A round door, about 3 kg, hangs on two pins at its left edge. This is the lower one, which carries the weight and lets the fitter set the door's height.

- It sits in a fixed stainless block, 13 mm thick, with an M6 thread right through it on the hinge's axis.
- The door rests on a plastic bush with a flange, 4.1 mm bore and 12 mm long. The flange's face is 0.5 mm above the block.
- The upper bush is about 130 mm higher, and the door's centre of mass 165 mm from the axis. That makes 30 N down and about 40 N sideways on this pin.
- The height must be adjustable from below with the door in place, and must then stay put.
- Water splashes; opened many times a day.
- 200 a year.

Weight and adjustment suggest one turned pin: an M6 shank with a 4 mm journal on top. The step between them is the shoulder that carries the bush, so turning the pin lifts or lowers the door by 1 mm a turn.

The journal is 10 mm long and stays inside the 12 mm bush. With 40 N at its very tip, the root sees 40 × 10 / 6.3 = 64 MPa, which is little for aged 17-4PH. I choose that steel because a hard thread is less likely to seize in a soft stainless block.

The shank is 20 mm long: 0.5 above the block, 13 in it and 6.5 below. The lower end has a screwdriver slot 1 mm wide and leaves room for a thin jam nut, which locks the setting. Chamfers at both ends help the journal into the bush and the jam nut onto the shank.

The pin goes in from below, journal first, so its thread enters the block at the shoulder. A sharp edge there would be 6 mm across, 1.1 mm more than the bore of the block's thread, and the thread might start crooked. A chamfer of 0.6 mm on the shoulder leads it in. That leaves the bush a face 4.8 mm across; round the 4.1 mm bore, 30 N press on it with 6 MPa, which an acetal bush bears.

The part in CadQuery (millimetres):

```python
"""Lower hinge pin. Its M6 shoulder carries the door and sets its height."""

import cadquery as cq

HINGE_W = 13
HINGE_PIN = 4
BUSH_L = 12

pin = (
    cq.Workplane("XY", origin=(0, 0, -HINGE_W - 7))
    .circle(6 / 2)
    .extrude(HINGE_W + 7)
    .faces(">Z")
    .edges()
    .chamfer(0.6)  # leads the thread into the block
    .faces(">Z")
    .workplane()
    .circle(HINGE_PIN / 2)
    .extrude(BUSH_L - 2)
    .faces("<Z or >Z")
    .edges()
    .chamfer(0.7)
)

slot = cq.Workplane("XY", origin=(0, 0, -HINGE_W - 7)).box(1, 6, 2, centered=(True, True, False))

result = pin.cut(slot)
```
